The tail pulley's bearings slide along a conveyor's frame to tension the belt, and each needs a rail above it that keeps its housing upright; the weight rests on another rail below, which stands 6.4 mm into a like groove in the housing's underside. From the shaft's axis in its running position, the housing, 57 mm long, moves 40 mm toward the tail and 55 mm toward the bed, and has a groove in its top, 12 mm wide and 6.5 mm deep, with its floor 44.5 mm up. The rail hangs under a 3.42 mm frame flange whose underside is 53.4 mm up, with 5.5 mm holes at 124 mm toward the tail and at 15 and 100 mm toward the bed; the flange is missing from 5 to 105 mm toward the tail, where the pulley lifts out once rail and bearing are off, a roller axle lies 135 mm toward the bed, and 600 rails are needed each year.

A straight bar is enough, as the rail only steadies the housing. It is sawn from S235 bar, 9.53 × 7.94 mm, to 257 mm, then drilled, tapped and powder coated.

The width leaves 1.2 mm on each side in the 12 mm groove. The height leaves 1 mm above the groove's floor, so the housing slides freely but stays engaged by 5.5 mm.

The bar bridges the 100 mm gap in the flange, so the bearing is guided there too. It covers the whole travel, and ends 9 mm short of the roller axle.

Three M5 threads take screws from above, one beyond the gap and two on the bed side. The housing can rise only 1 mm, too little to clear the lower rail, so that rail is taken down first, and the tensioning screw is drawn out of the housing once the pin is out of its collar there. Then, with the M5 screws out and the set screws that lock the bearing on the shaft slackened, the bar comes off sideways together with the bearing, and the gap is free for the pulley's shaft. Screws 10 mm long end 1.4 mm inside the bar, so no tip can touch the housing.

The part in build123d (millimetres):

```python
"""Upper guide. Screwed under the top flange; once the lower guide is down, it comes off sideways with the bearing.
The origin lies in the middle of the top face, 8.5 mm toward the tail from the shaft's axis and 53.4 mm above it; x runs toward the bed.
The FROM, TO and XS values count from the bed's middle, where the shaft's axis is at -1685."""

from build123d import *

PLATE_THICK = 9.53
UPPER_GUIDE_FROM, UPPER_GUIDE_TO, UPPER_GUIDE = -1822, -1565, 7.938
UPPER_GUIDE_X = (UPPER_GUIDE_FROM + UPPER_GUIDE_TO) / 2
GUIDE_SCREW = 5
GUIDE_SCREW_XS = (-1809, -1670, -1585)
DOWN = (Align.CENTER, Align.CENTER, Align.MAX)


def guide_screw_places():
    return [Pos(x - UPPER_GUIDE_X, 0, 0) for x in GUIDE_SCREW_XS]


with BuildPart() as guide:
    Box(UPPER_GUIDE_TO - UPPER_GUIDE_FROM, PLATE_THICK, UPPER_GUIDE, align=DOWN)
    with Locations(*guide_screw_places()):
        Hole(GUIDE_SCREW / 2)

result = guide.part
```
